This is the fixed half of a door hinge on a cleanroom cabinet. Two of them carry each door, which swings through 180°.

Measured from the pin's axis, which is upright:
- Jamb face 32 mm behind; cabinet side 15 mm to the right, edge of the shut door 15 mm to the left
- The jamb takes two M5 cap screws, 40 mm apart, in line with the pin; heads 8.5 mm wide and 5 mm high
- The door's moving leaf, with its bushes, is 65.4 mm high and reaches 15 mm back towards the jamb when fully open
- Two 8 mm pins, 32 mm long, slip in by hand from above and below; the last 10 mm of each runs in the leaf. A groove 5 mm wide, centred 11 mm under the head, serves to lock the pin
- Leaning on an open door pulls the hinge forward with 1,060 N
- Wiped often, so smooth and rounded
- 480 a year

Two lugs on a sole, with a deep gap between them, would take long to mill from bar. At 480 a year a wax tool pays, so the base is investment cast in the cast form of 304 and then polished.

The gap is cast with stock and milled to 66 mm, which leaves the leaf 0.6 mm of play. The 8 mm pin hole is drilled through both lugs in one pass, so that they line up.

Each lug is 22 mm high, which leaves 10 mm of a 32 mm pin for the leaf. An M4 set screw at mid-height enters the pin's groove.

The sole is 14 mm thick and ends 18 mm from the pin, 3 mm clear of the open leaf. Screw heads 5 mm high would foul it, so they are sunk 5.5 mm. Under 530 N at each lug, 24 mm beyond its screw, the sole sees at most 530 × 24 / (14 × 14² / 6) = 28 MPa.

The base is 24 mm wide, 3 mm clear of the door's edge.

For wiping, the front is half round and the end edges are rounded by 2 mm. The milled gap misses this need: its edges and inner corners are drawn sharp, where a cloth catches and dirt stays. The edges of lugs and sole along the gap must be rounded by 1 mm, and the gap milled with a cutter of 1 mm corner radius. That radius still leaves the open leaf 2 mm.

The model, in FreeCAD:

```python
"""Hinge base."""

import FreeCAD as App
import Part
from FreeCAD import Vector

CLEAR = {3: 3.4, 4: 4.5, 5: 5.5, 6: 6.6, 8: 9}
BREAK = 0.5  # depth of the pin hole's countersink
HINGE_Y = -32
HINGE_H, HINGE_R, HINGE_LUG, HINGE_SOLE = 110, 12, 22, 14
HINGE_SCREWS, COUNTERBORE_D, COUNTERBORE = 40, 10, 5.5
PIN_D = 8
CAST_R = 1  # the end edges are rounded by twice this
RIGHT = Vector(1, 0, 0)
REAR = Vector(0, 1, 0)


def hinge_casting():
    """Sole and two lugs; the gap between the lugs is cast with stock and milled."""
    sole, lug = -HINGE_Y - HINGE_SOLE, HINGE_H / 2 - HINGE_LUG
    z = -HINGE_H / 2
    right, left = Vector(HINGE_R, 0, z), Vector(-HINGE_R, 0, z)
    rear_right, rear_left = Vector(HINGE_R, -HINGE_Y, z), Vector(-HINGE_R, -HINGE_Y, z)
    profile = Part.Wire([
        Part.Arc(left, Vector(0, -HINGE_R, z), right).toShape(),
        Part.makeLine(right, rear_right),
        Part.makeLine(rear_right, rear_left),
        Part.makeLine(rear_left, left),
    ])
    base = Part.Face(profile).extrude(Vector(0, 0, HINGE_H))

    # the end edges, all but those at the rear
    edges = [
        e for e in base.Edges
        if abs(abs(e.CenterOfMass.z) - HINGE_H / 2) < 1e-4 and e.CenterOfMass.y < -HINGE_Y - 1e-4
    ]
    base = base.makeFillet(2 * CAST_R, edges)

    gap = Part.makeBox(4 * HINGE_R, sole + 2 * HINGE_R, 2 * lug, Vector(-2 * HINGE_R, -2 * HINGE_R, -lug))
    return base.cut(gap)


base = hinge_casting()

# pin hole, countersunk at the top
base = base.cut(Part.makeCylinder(PIN_D / 2, HINGE_H + 2, Vector(0, 0, -HINGE_H / 2 - 1)))
base = base.cut(Part.makeCone(PIN_D / 2, PIN_D / 2 + 2 * BREAK, 2 * BREAK, Vector(0, 0, HINGE_H / 2 - BREAK)))

# counterbored screw holes through the sole
for way in (-1, 1):
    point = Vector(0, -HINGE_Y - HINGE_SOLE, way * HINGE_SCREWS / 2)
    base = base.cut(Part.makeCylinder(COUNTERBORE_D / 2, COUNTERBORE + 1, point - REAR, REAR))
    base = base.cut(Part.makeCylinder(CLEAR[5] / 2, HINGE_SOLE + 2, point - REAR, REAR))

# pin set screws, from the right into the pin hole
for way in (1, -1):
    point = Vector(0, 0, way * (HINGE_H - HINGE_LUG) / 2)
    base = base.cut(Part.makeCylinder(4 / 2, 2 * HINGE_R, point, RIGHT))  # M4

result = base
Part.show(result)
```
